The name and markings of a hand tool go on a thin plate glued to the flat top of a plastic cap, where fingers rub it daily. The flat is 20.8 mm wide and 22 mm deep; a screw's well, 2.3 mm in radius, is centred on its width 21.1 mm behind the front edge and runs out to the rear. The cap has 1.8 mm of plastic there for a recess and the wall under it, and 20,000 plates are needed a year.

Rubbing fingers would wear a printed sticker, so this is aluminium 5052, blanked from strip. Ink on bare aluminium would rub off too, so the name and markings are etched 0.05 mm deep into the upper face while it is still strip, which leaves 0.25 mm of metal under them. They read FIBRE CLEAVER and, for the fibre and cord diameters that the tool takes, 0.25 0.9 2-3 mm. The capitals and figures are 2.3 mm high, in strokes 0.3 mm wide.

At 0.3 mm thick it sinks flush into a shallow recess and leaves the cap 1.5 mm of wall. It measures 18.3 × 19.3 mm, which leaves a border of about 1.2 mm at the sides and 1.4 mm at the front to protect its edges.

The rear edge has a round notch of 3.3 mm radius, concentric with the screw. That leaves about 1 mm between plate and well, and the screw can be undone without lifting the plate. The outer corners are rounded to 1 mm and those at the notch to 0.6 mm, so that no sharp point can lift.

CAD program (FreeCAD, mm):

```python
"""Label plate. y runs to the rear; the flat's front edge is at y = 14.2 and its middle at x = 43. The plate's underside is at z = 0."""

import FreeCAD as App
import Part
from FreeCAD import Vector


def span(middle, size):
    return middle - size / 2, middle + size / 2


LID_X = (32, 54)
LID_MID = sum(LID_X) / 2
LABEL_X, LABEL_Y, LABEL_T, LABEL_NOTCH, LABEL_R = span(LID_MID, 18.3), (15.6, 34.9), 0.3, 3.3, (1, 0.6)
TOP_SCREW = (LID_MID, 35.3)

# Etched marks: four lines between the front edge and the notch
MARKS = ("FIBRE", "CLEAVER", "0.25 0.9", "2-3 mm")
MARK_Y, MARK_PITCH, MARK_STEP = 29.2, (2.1, 3.6), (0.65, 1)  # first line's middle; pitch of characters and lines; grid in a character
MARK_W, MARK_DEPTH = 0.3, 0.05
# each stroke joins two keys of a number pad that has 7 8 9 at the top
STROKES = {
    "A": "17 79 93 46", "B": "71 79 95 45 53 13", "C": "97 71 13", "E": "97 71 13 45", "F": "71 79 45",
    "I": "82", "L": "71 13", "R": "71 79 96 64 53", "V": "72 29", "m": "14 46 63 52",
    "0": "79 93 31 17", "2": "79 96 64 41 13", "3": "79 93 31 46", "5": "97 74 46 63 31", "9": "64 47 79 93 31",
    "-": "46", ".": "22", " ": "",
}


def key(k, middle):
    """The place of a number pad's key in a character, as x + yj."""
    column, row = (int(k) - 1) % 3 - 1, (int(k) - 1) // 3 - 1
    return middle + complex(column * MARK_STEP[0], row * MARK_STEP[1])


def stroke(a, b):
    """The corners of a stroke from a to b."""
    along = MARK_W / 2 * ((b - a) / abs(b - a) if a != b else 1)
    across = along * 1j
    corners = (a - along - across, b + along - across, b + along + across, a - along + across)
    return [Vector(c.real, c.imag, LABEL_T - MARK_DEPTH) for c in corners]


def upright_edges(shape):
    return [e for e in shape.Edges if e.BoundBox.ZLength > LABEL_T / 2]


notch = Part.makeCylinder(LABEL_NOTCH, LABEL_T, Vector(*TOP_SCREW, 0))

label = Part.makeBox(LABEL_X[1] - LABEL_X[0], LABEL_Y[1] - LABEL_Y[0], LABEL_T, Vector(LABEL_X[0], LABEL_Y[0], 0))
label = label.makeFillet(LABEL_R[0], upright_edges(label))
label = label.cut(notch)

# the two corners where the notch meets the rear edge
corner_edges = [
    e
    for e in upright_edges(label)
    if abs(e.CenterOfMass.x - LID_MID) < LABEL_NOTCH and abs(e.CenterOfMass.y - LABEL_Y[1]) < 0.1
]
label = label.makeFillet(LABEL_R[1], corner_edges)

# the name and markings, etched into the upper face
for i, line in enumerate(MARKS):
    for j, char in enumerate(line):
        x = LID_MID + (j - (len(line) - 1) / 2) * MARK_PITCH[0]
        middle = complex(x, MARK_Y - i * MARK_PITCH[1])
        for a, b in STROKES[char].split():
            corners = stroke(key(a, middle), key(b, middle))
            outline = Part.makePolygon(corners + corners[:1])
            label = label.cut(Part.Face(outline).extrude(Vector(0, 0, 2 * MARK_DEPTH)))

result = label.removeSplitter()
Part.show(result)
```
